On the end of a cylinder's rod, this part carries a free-turning cone and feeds air through it into a plastic bottle. From its rear face: the rod's M8 thread enters by 8.5 mm behind a jam nut; two 608 bearings, side by side, have their inner rings from 27.1 to 41.1 mm and are clamped from the front by a drilled M5 screw with 8 mm of thread; 32.5 N act sideways at 58.5 mm and up to 491 N push back along the axis. Air comes at 5 bar, or 10 in a fault, from an M5 elbow fitting with an 8 mm sealing washer, and the bottle should get about 0.2 bar and never 1 bar. 200 a year are needed.

The pressure limit must hold without moving parts. Air enters through a 1 mm hole and can always leave through a 2.5 mm vent, 6.25 times the area. At the fault, 11 bar absolute becomes 11 / 6.25 = 1.76, or 0.76 bar over the atmosphere. The 0.2 bar at normal supply is to be tested.

The body is 26 mm across, which leaves room for the M5 port, a 10 mm spot face for its washer and the 1 mm hole behind it. A 3 mm airway runs forward from there, with a 3 mm wall to the rod's drilled hole, measured between flat floors. Ordinary 118° drill points in both would take 2.0 and 0.9 mm of that wall and leave under 0.1 mm, so air could break through to the rod's thread. The rod's 6.8 mm hole is therefore drilled only until the point reaches 12.5 mm, then finished flat to that depth. The airway keeps its ordinary point, which the model shows flat, and 2.1 mm of wall remain.

The 7.99 mm journal ends at 40.6 mm, 0.5 mm inside the front bearing, so the screw clamps the rings and not the hub. The 12 mm shoulder touches only the inner ring. Side load bends the journal's root to about 21 MPa.

It is turned from 11SMnPb30. Two milled flats, 17 mm apart on the rear neck, take a spanner against the jam nut.

The part in CadQuery (millimetres):

```python
"""Hub."""

import cadquery as cq

PITCH = {5: 0.8, 6: 1, 8: 1.25, 10: 1.5}
CORE = {5: 4.2, 6: 5, 8: 6.8, 10: 8.5}
LEAD_IN = 0.3
PORT_TAP, PORT_DRILL = 4.8, 6.2
ROD_THREAD = 8
HUB_X, HUB_D, HUB_L = 41, 26, 23
HUB_NECK_D, HUB_NECK_L, HUB_FLATS, HUB_FLATS_TURN = 19, 4, 17, 15
HUB_TAP, HUB_DRILL = 10.5, 12.5  # its floor is finished flat: a drill's point would all but reach the airway
HUB_PORT_AT = 16.5
HUB_PORT_SEAT = 12
HUB_PORT_SPOT_D = 10
HUB_SHOULDER_D, HUB_AIRWAY_D, HUB_AIRWAY_AT = 12, 3, 15.5
RESTRICTOR_D, VENT_D, VENT_AT = 1, 2.5, 20
CONE_X = 65.5
B608 = (8, 12.5, 22, 7)  # bore, inner ring, outside, width
CONE_CLIP_LIP = 1.5
CONE_GROOVE_W = 1.1
HUB_JOURNAL_D = B608[0] - 0.01
CONE_BEARING_AT = CONE_CLIP_LIP + CONE_GROOVE_W
CONE_SHOULDER = CONE_BEARING_AT + 2 * B608[3]
HUB_SHOULDER = CONE_X + CONE_BEARING_AT - HUB_X
HUB_END = CONE_X + CONE_SHOULDER - HUB_X - 0.5  # it ends inside the front bearing, so that the nozzle clamps the inner rings
NOZZLE_TAP = 9.5


def drilled(body, face, d, depth):
    return body.copyWorkplane(face).hole(d, depth)


def seat(body, face, d, depth):
    """A hole with a lead-in."""
    return body.copyWorkplane(face).cskHole(d, d + 2 * LEAD_IN, 90, depth)


def tapped(body, face, d, depth, drill=None):
    """A blind thread, drilled three pitches deeper unless said otherwise."""
    body = seat(body, face, d, depth)
    return drilled(body, face, CORE[d], drill or depth + 3 * PITCH[d])


def turned(*runs):
    """A solid revolved about z, from runs of (diameter, z)."""
    points = [(d / 2, z) for run in runs for d, z in run]
    return cq.Workplane("XZ").polyline(points).close().revolve(360, (0, 0), (0, 1))


HUB_FRONT = [(B608[0] - 1, HUB_END), (HUB_JOURNAL_D, HUB_END - 0.5), (HUB_JOURNAL_D, HUB_SHOULDER), (HUB_SHOULDER_D, HUB_SHOULDER), (HUB_SHOULDER_D, HUB_L), (HUB_D - 1, HUB_L), (HUB_D, HUB_L - 0.5)]
HUB_BACK = [(HUB_NECK_D - 1, 0), (HUB_NECK_D, 0.5), (HUB_NECK_D, HUB_NECK_L), (HUB_D - 1, HUB_NECK_L), (HUB_D, HUB_NECK_L + 0.5)]

back = cq.Workplane("YX")
front = cq.Workplane("XY", origin=(0, 0, HUB_END))
port = cq.Workplane("YZ", origin=(HUB_PORT_SEAT, 0, HUB_PORT_AT))
vent = cq.Workplane("XZ", origin=(0, -HUB_D / 2, VENT_AT))

hub = turned([(0, HUB_END)], HUB_FRONT, HUB_BACK[::-1], [(0, 0)])
flats = (
    cq.Workplane("XY")
    .polarArray((HUB_FLATS + HUB_D) / 2, HUB_FLATS_TURN, 360, 2)
    .box(HUB_D, HUB_D, HUB_NECK_L, centered=(True, True, False))
)
hub = hub.cut(flats)

hub = tapped(hub, back, ROD_THREAD, HUB_TAP, HUB_DRILL)

hub = tapped(hub, front, 5, NOZZLE_TAP)
hub = drilled(hub, front, HUB_AIRWAY_D, HUB_END - HUB_AIRWAY_AT)

hub = hub.cut(port.circle(HUB_PORT_SPOT_D / 2).extrude(HUB_D))
hub = tapped(hub, port, 5, PORT_TAP, PORT_DRILL)
hub = drilled(hub, port, RESTRICTOR_D, HUB_PORT_SEAT)

hub = drilled(hub, vent, VENT_D, HUB_D / 2)

result = hub
```
